When an instrument's table is weighed, four steel balls of 10 mm diameter rise under it and carry it, and each ball needs a landing face let into the underside of the 10 mm aluminium table. The face must be flush with the underside and must not push the table sideways, since that would disturb the reading. One ball carries up to 560 N and may land 1 mm or so off centre. Threaded M6 holes in the table start 20 mm from the landing point; 80 faces are needed a year, for indoor use.

A 10 mm ball pressed on flat steel with 560 N gives a peak contact pressure of about 3,900 MPa. Aluminium would dent at once, and so would soft steel. Bearing steel 100Cr6 at 61 HRC stands it, with little in hand below the 4,200 MPa usual for ball contacts.

The face is flat, so the ball finds its own place and gives no side force. A disc 20 mm across leaves ample room for a landing off centre and stays 10 mm from the nearest thread. It spreads the load to an average of under 2 MPa on the aluminium behind it, and to some 17 MPa at most straight behind the ball, which aluminium bears easily. Four millimetres of thickness is many times the contact's 0.26 mm radius, and leaves 6 mm of table.

The disc is turned, hardened, then ground on rim and both faces. The rim is 20.06 mm, for a press fit in a 20 mm pocket.

The model, in CadQuery:

```python
"""Anvil."""

import cadquery as cq

ANVIL_D, ANVIL_T = 20, 4
EDGE = 0.5

result = (
    cq.Workplane("XY")
    .circle((ANVIL_D + 0.06) / 2)
    .extrude(ANVIL_T)
    .faces("<Z or >Z")
    .edges()
    .chamfer(EDGE)
)
```
